- Closes the wiring opening in the underside of a robot arm's cast base, and carries a bracket to which the cable harness is tied.
- Datum: the waist axis, x forward, y left.
- The opening is the outline round two circles: radius 54 mm at (0, 0) and radius 29 mm at (-42, 0).
- The casting has M3 threads at (59, 0), (-10.2, 58.1), (-10.2, -58.1) and (-76, 0).
- The casting's face lies 5 mm above its feet; everything, screw heads included, must stay within that.
- The bracket stands on the inner side, on two M3 screws at (5, 45) and (-5, 45), driven from inside.
- Load: the harness's weight and an occasional tug. Dry room.
- It comes off for service. 1,000 a year.

The plate has little to carry, so the 5 mm under the casting decides its thickness. I use 2 mm DC01 sheet. That leaves 3 mm below it, enough for M3 button heads, which are 1.65 mm high.

It is laser cut, which needs no tool at this volume, then zinc plated. The outline follows the opening with a 10 mm lap all round: radii of 64 and 39 mm about the same two centres. The screws sit in the middle of that lap, in 3.4 mm holes.

The bracket's screws come from inside, and 2 mm of sheet would hold only four turns of their thread. Two 4.25 mm holes therefore take clinched M3 nuts, pressed in from below. Holes of 4.2 mm would be 0.05 mm too small: the shank of a common M3 clinch nut measures up to 4.22 mm and needs a hole of 4.25 mm, +0.08/-0. That size is measured after plating, which narrows the hole. The nuts stand 1.5 mm out of the sheet and stay clear of the table. The bracket can be fitted to the plate on the bench.

CAD program (FreeCAD, mm):

```python
"""Bottom plate."""

import math
import FreeCAD as App
import Part
from FreeCAD import Vector


def polar(radius, angle, centre=(0, 0)):
    return centre[0] + radius * math.cos(math.radians(angle)), centre[1] + radius * math.sin(math.radians(angle))


FOOT_RELIEF = 5
BASE_OPENING = [(0, 0, 54), (-42, 0, 29)]
BRACKET_GAP = 7
BRACKET_HOLES = [(u, -BRACKET_GAP - 8) for u in (-5, 5)]
BOTTOM_SCREWS = [polar(59, 0), polar(59, 100), polar(59, -100), (-76, 0)]
CLINCH_D = 4.25  # +0.08/-0 after plating, for a clinch nut's shank of up to 4.22


def tangents(circles):
    """The straights of a band laid anticlockwise round circles (u, v, radius); a negative radius is a hollow."""
    straights = []
    for a, b in zip(circles, circles[1:] + circles[:1]):
        angle = math.degrees(math.atan2(b[1] - a[1], b[0] - a[0]) - math.acos((a[2] - b[2]) / math.dist(a[:2], b[:2])))
        straights.append((polar(a[2], angle, a), polar(b[2], angle, b)))
    return straights


BRACKET_BASE = App.Placement(Vector(0, 30, FOOT_RELIEF), App.Rotation(Vector(0, 0, 1), 180))


def under_bracket(points=BRACKET_HOLES):
    """Points of a cable bracket's foot, in the sketch of its seat."""
    feet = [BRACKET_BASE.multVec(Vector(x, y, 0)) for x, y in points]
    return [(p.x, p.y) for p in feet]


BOTTOM_T, BOTTOM_LAP = 2, 10
BOTTOM_OUTLINE = [(u, v, r + BOTTOM_LAP) for u, v, r in BASE_OPENING]
BOTTOM_HOLES = [(3.4, BOTTOM_SCREWS), (CLINCH_D, under_bracket())]

z = FOOT_RELIEF - BOTTOM_T
big, small = BOTTOM_OUTLINE
(a, b), (c, d) = [(Vector(*start, z), Vector(*end, z)) for start, end in tangents(BOTTOM_OUTLINE)]
edges = [
    Part.LineSegment(a, b).toShape(),
    Part.Arc(b, Vector(small[0] - small[2], small[1], z), c).toShape(),
    Part.LineSegment(c, d).toShape(),
    Part.Arc(d, Vector(big[0] + big[2], big[1], z), a).toShape(),
]
plate = Part.Face(Part.Wire(edges)).extrude(Vector(0, 0, BOTTOM_T))

drills = [Part.makeCylinder(diameter / 2, BOTTOM_T + 2, Vector(x, y, z - 1))
          for diameter, points in BOTTOM_HOLES for x, y in points]
result = plate.cut(drills)
Part.show(result)
```
